- Closes the cell bay in the curved back of a toy robot. A child must not be able to open it without a tool, and its fastener must not get lost.
- Heights are from the floor. The recess is 26.7 mm wide and 1.5 mm deep, and runs from 11.65 to 69.95 mm. A round-ended extension, 11.9 mm wide, reaches up to 77.95 mm.
- Below the recess, a window 7.6 mm wide leads behind the shell wall, which is 1.4 mm thick there.
- An M2 thread is on the centre line at 72 mm. Its seat is about 3.4 mm under the outer surface, at the bottom of a hole 6.5 mm wide. The thread starts 1.4 mm beyond the seat.
- Two AAA cells stand upright in a bay 22.6 mm wide, their centres 11.6 mm apart. Their backs are about 2 mm under the surface at height 53 mm and 6.5 mm at 29 mm.
- The cells, 23 g together, must stay seated when the toy is dropped.
- 100,000 needed yearly.

One fastener is enough if the other end hooks in. A tab 7 mm wide reaches 1.5 mm below the door's lower edge and tucks behind the shell wall; a single M2 screw closes the top. The door tilts in, so its top edge rises as it swings. I cut that edge 0.25 mm lower to let it pass.

It is moulded in ABS with a 1.5 mm wall. The middle is raised 1.3 mm as a pad and hollowed behind, which stiffens the panel and keeps the wall even.

Two cross ribs, at heights 28.6 and 52.6 mm, stop 0.3 mm short of the cells, so a drop can't throw them off their seats. The lower rib is about 6 mm tall because the back curves away there.

The screw head sits in a 4.2 mm well with 1.4 mm of plastic under it. The boss stops 0.4 mm short of its seat, which leaves room for a washer that keeps the screw in the door.

The part in build123d (millimetres):

```python
"""Battery door."""

from functools import cache
from math import radians, tan
from build123d import *

WALL = 1.6
DRAFT = 0.6
CLEAR_D = 2.2
BACK = [(-48.9, -4), (-48.5, 3), (-47.4, 9), (-44.2, 15), (-39.2, 22), (-35.6, 28), (-33.2, 35), (-31.5, 46), (-31, 57), (-31.3, 68), (-32.4, 80), (-33.9, 90), (-35.9, 101), (-37.8, 110), (-40.2, 121)]
CELL_D = 10.3
CELL_X = -23.7
BAY_Z = 39.6
SADDLE_Z = (BAY_Z - 11, BAY_Z + 13)
DOOR_W, DOOR_Z, DOOR_T, DOOR_EAR_R = 26.4, (11.8, 69.8), 1.5, 5.8
DOOR_PAD, DOOR_PAD_Z, DOOR_TAB_W = 1.3, (13.8, 67), 7
DOOR_SCREW_Z, DOOR_SCREW_X, DOOR_SEAT_X = 72, -30, -28.2
KEEPER_T = 0.4
DOOR_TAB_L = 1.5
DOOR_SWING = 0.25  # room over its top edge, which rises as it opens


def across_x(x):
    """The plane at x, whose sketch coordinates are Y and Z."""
    return Plane.YZ.offset(x)


def peg(across, root, tip, at, d, draft=DRAFT):
    """A round boss or core pin, d across at its tip, with draft toward its root."""
    a, b = across(root).from_local_coords(at), across(tip).from_local_coords(at)
    plane, length = Plane(a, z_dir=b - a), abs(tip - root)
    if not draft:
        return Solid.make_cylinder(d / 2, length, plane)
    return Solid.make_cone(d / 2 + length * tan(radians(draft)), d / 2, length, plane)


def rib(across, root, tip, at, w, h, r=0, draft=DRAFT):
    """A rib or pocket, w by h at its tip with corners of r, with draft toward its root."""
    grow, rims = abs(tip - root) * tan(radians(draft)), []
    for level, g in ((root, grow), (tip, 0)):
        rim = Wire.make_rect(w + 2 * g, h + 2 * g)
        rim = Face(rim).fillet_2d(r + g, rim.vertices()).outer_wire() if r else rim
        rims.append(across(level) * (Pos(*at) * rim))
    if not draft:
        return Solid.extrude(Face(rims[0]), across(tip).origin - across(root).origin)
    return Solid.make_loft(rims, ruled=True)


def block(x0, x1, y0, y1, z0, z1):
    return Solid.make_box(abs(x1 - x0), abs(y1 - y0), abs(z1 - z0), Plane((min(x0, x1), min(y0, y1), min(z0, z1))))


@cache
def back_curve(depth=0):
    """The profile of the back, or the curve a depth ahead of it."""
    curve = Edge.make_spline([(x, 0, z) for x, z in BACK])
    steps = [k / 30 for k in range(31)]
    return Edge.make_spline([curve @ t + Vector((curve % t).Z, 0, -(curve % t).X) * depth for t in steps])


@cache
def back_points(depth):
    return [back_curve(depth) @ (k / 240) for k in range(241)]


def back_x(z, depth=0):
    a, b = next((a, b) for a, b in zip(back_points(depth), back_points(depth)[1:]) if b.Z >= z)
    return a.X + (b.X - a.X) * (z - a.Z) / (b.Z - a.Z)


@cache
def behind_back(depth=0):
    curve = back_curve(depth)
    a, b = curve @ 0, curve @ 1
    rim = Wire([curve, *Wire.make_polygon([b, (-90, 0, b.Z), (-90, 0, a.Z), a], close=False).edges()])
    return Solid.extrude(Pos(0, -30, 0) * Face(rim), (0, 60, 0))


def door_outline(grow=0):
    """The door with its screw ear, drawn through along X."""
    panel = rib(across_x, -52, -26, (0, sum(DOOR_Z) / 2), DOOR_W + 2 * grow, DOOR_Z[1] - DOOR_Z[0] + 2 * grow, 2.4 + grow, draft=0)
    ear = rib(across_x, -52, -26, (0, DOOR_SCREW_Z - 3), 2 * (DOOR_EAR_R + grow), 2 * (DOOR_EAR_R + grow + 3), DOOR_EAR_R + grow - 0.3, draft=0)
    return panel + ear


pad_z, pad_h = sum(DOOR_PAD_Z) / 2, DOOR_PAD_Z[1] - DOOR_PAD_Z[0]
with BuildPart() as pad:
    add(rib(across_x, -26, -52, (0, pad_z), DOOR_W - 3, pad_h, 2, draft=0) - behind_back(-DOOR_PAD))
    chamfer(max(pad.faces(), key=lambda f: f.area * (f.center().X < -30)).edges(), 0.9)
with BuildPart() as door:
    add((door_outline() & door_outline().moved(Pos(0, 0, -DOOR_SWING))) - behind_back())
    add(pad.part)
    add(behind_back(DOOR_T - 0.03), mode=Mode.INTERSECT)
    add(rib(across_x, -25, -52, (0, pad_z), DOOR_W - 6.4, pad_h - 4, 1, draft=0) - behind_back(DOOR_T - DOOR_PAD), mode=Mode.SUBTRACT)
    # Ribs that keep the cells in, the screw's boss and the hooked tab
    add([rib(across_x, -40, CELL_X - CELL_D / 2 - 0.3, (0, z), DOOR_W - 5.6, 1) - behind_back(-0.4) for z in SADDLE_Z])
    add(peg(across_x, back_x(DOOR_SCREW_Z) + 0.8, DOOR_SEAT_X - KEEPER_T, (0, DOOR_SCREW_Z), 5.7))
    add([peg(across_x, -36, DOOR_SCREW_X, (0, DOOR_SCREW_Z), 4.2, 0), peg(across_x, -36, -26, (0, DOOR_SCREW_Z), CLEAR_D, 0)], mode=Mode.SUBTRACT)
    tab = lambda z0, z1, depth: (block(-52, -38, -DOOR_TAB_W / 2, DOOR_TAB_W / 2, z0, z1) & behind_back(WALL + 1.2)) - behind_back(depth)
    add([tab(DOOR_Z[0], DOOR_Z[0] + 1.1, 0.8), tab(DOOR_Z[0] - DOOR_TAB_L, DOOR_Z[0] + 0.5, WALL + 0.15)])

result = door.part
```
